One driven wheel of the cart gets its torque from the gearbox, the other through your shaft, which runs between two couplings.

Datum: midway between the couplings.
- The couplings' flange faces stand 320 to each side. The shaft must not touch what lies beyond them.
- From each face a rigid hub reaches 85 inward. Bore 45, key 14 x 9 x 70. The hubs must not creep along the shaft.
- The flexible joints lie outside these hubs, so the shaft carries no bending but its own weight.
- A motor lies alongside, its case 106 from the axis.

Torque: 750 N m in normal starts, up to 1500 if the other wheel loses grip, both ways, at 18 rpm. Indoor dust, no cover. 100 a year.

Only torsion counts here. At the 45 seats, 1500 N m gives 84 MPa before the keyway's notch; at the 50 middle it gives 61. I use quenched and tempered 42CrMo4, so the keyways have a good margin under reversing load.

The shaft is 636 long, 2 short of each flange face. Each end has an 83 long seat, ground 0.05 over the bore for a press fit, and the step up to 50 stops the hub. Pressed and shouldered, the hubs cannot creep.

The middle stays at 50: it gives the shoulder its 2.5 mm and twists less than half a degree at 750 N m, so both wheels start together.

Both keyways lie on the same side, so one setting on the mill cuts them. Centres in the ends serve for turning and grinding.

CAD program (CadQuery, mm):

```python
"""Cross shaft."""

from math import radians, tan
import cadquery as cq

LEAD_IN = 1
CROSS_D = 50
COUPLING_BORE = 45
COUPLING_X = (-420, 220)
HUB_L = 85
SHAFT_GAP = 2  # a shaft ends short of its coupling's face
COUPLING_KEY = (14, 9, 70, 5.5)
CROSS_L = COUPLING_X[1] - COUPLING_X[0] - 2 * SHAFT_GAP

HUB_SEAT_D = COUPLING_BORE + 0.05
HUB_SEAT_L = HUB_L - SHAFT_GAP
CROSS_SHOULDER = CROSS_L / 2 - HUB_SEAT_L
CENTRE_DEPTH = 4.5

# (radius, z) along the steps, with a lead-in on each outer corner
end, seat_r, cross_r = CROSS_L / 2, HUB_SEAT_D / 2, CROSS_D / 2
centre_r = CENTRE_DEPTH * tan(radians(30))
profile = [
    (0, end - CENTRE_DEPTH),  # centre hole
    (centre_r, end),
    (seat_r - LEAD_IN, end),
    (seat_r, end - LEAD_IN),
    (seat_r, CROSS_SHOULDER),
    (cross_r - LEAD_IN, CROSS_SHOULDER),
    (cross_r, CROSS_SHOULDER - LEAD_IN),
    (cross_r, -CROSS_SHOULDER + LEAD_IN),
    (cross_r - LEAD_IN, -CROSS_SHOULDER),
    (seat_r, -CROSS_SHOULDER),
    (seat_r, -end + LEAD_IN),
    (seat_r - LEAD_IN, -end),
    (centre_r, -end),  # centre hole
    (0, -end + CENTRE_DEPTH),
]
shaft = cq.Workplane("XZ").polyline(profile).close().revolve(360, (0, 0), (0, 1))

width, _, length, depth = COUPLING_KEY
keyways = (
    cq.Workplane("YZ")
    .workplane(offset=COUPLING_BORE / 2 - depth)
    .pushPoints([(0, k * (CROSS_SHOULDER + HUB_L / 2)) for k in (-1, 1)])
    .slot2D(length, width, 90)
    .extrude(2 * depth)
)

result = shaft.cut(keyways)
```
